On a bench scanner, this piece carries a laser's clamp beside a horizontal arm, and the user slides it along the arm by hand and locks it. Take the arm's axis as x, with x = 0 in the laser's upright plane, y toward the sample and z up: the arm is 12 mm square with 1 mm corners, and the clamp's flat underside lies at z = 11, from x = -15 to 15 and y = 16 to 61, with M3 screws at x = 0, y = 30.5 and 46.5 that reach 6.5 mm below it. Clamp and laser weigh 0.12 kg, the bracket must not roll on the arm, a knock may bring 12 N, and one is needed a year for a dry room.

The arm is square, so a square hole stops the bracket from rolling without a key. I make it 12.2 mm, broached, which leaves 0.1 mm a side to slide. An M5 set screw from the back closes that play. The wall behind the arm is 9.9 mm, enough to hold a 10 mm screw.

The body is milled from 6061 flat bar, 25 mm thick along the arm. That is twice the arm's width, so the bracket sits square on it. Beside the arm a block 45 mm long carries the clamp over its full length, with its top at z = 11; it is 51 mm high. The clamp overhangs the bracket by 5 mm on one side, which its small weight allows.

Two M3 holes are drilled 12 mm deep from the top, so the screws' 6.5 mm never reach the bottom.

The part in build123d (millimetres):

```python
"""Laser bracket. Here x = 0 is its end face, and the laser's upright plane lies at x = 15; y and z are as in the brief."""

from build123d import *

UP = (Align.CENTER, Align.CENTER, Align.MIN)
ARM = 12
CLAMP_L = 45
CLAMP_W = 30
CLAMP_Y = 16
CLAMP_TAP = 9
FIX_PITCH = 16
BRACKET_TOP, BRACKET_UNDER, BRACKET_LEG = 11, -17, -40
BRACKET_T, BRACKET_END, BRACKET_PLAY, BRACKET_SCREW = 25, -16, 0.2, 5
FIX_HOLES = [(0, j * FIX_PITCH / 2) for j in (-1, 1)]
CLAMP_AT = (CLAMP_W / 2, CLAMP_Y + CLAMP_L / 2)

far = CLAMP_Y + CLAMP_L
with BuildPart() as bracket:
    with BuildSketch(Plane.YZ) as outline:
        Polygon((BRACKET_END, BRACKET_UNDER), (CLAMP_Y, BRACKET_UNDER), (CLAMP_Y, BRACKET_LEG), (far, BRACKET_LEG), (far, BRACKET_TOP), (BRACKET_END, BRACKET_TOP), align=None)
        Rectangle(ARM + BRACKET_PLAY, ARM + BRACKET_PLAY, mode=Mode.SUBTRACT)
    extrude(amount=BRACKET_T)
    with Locations(Location((BRACKET_T / 2, 0, 0), (90, 0, 0))):
        Cylinder(BRACKET_SCREW / 2, -BRACKET_END, align=UP, mode=Mode.SUBTRACT)
    with Locations((*CLAMP_AT, BRACKET_TOP)), Locations(*FIX_HOLES):
        Hole(3 / 2, CLAMP_TAP + 3)

result = bracket.part
```
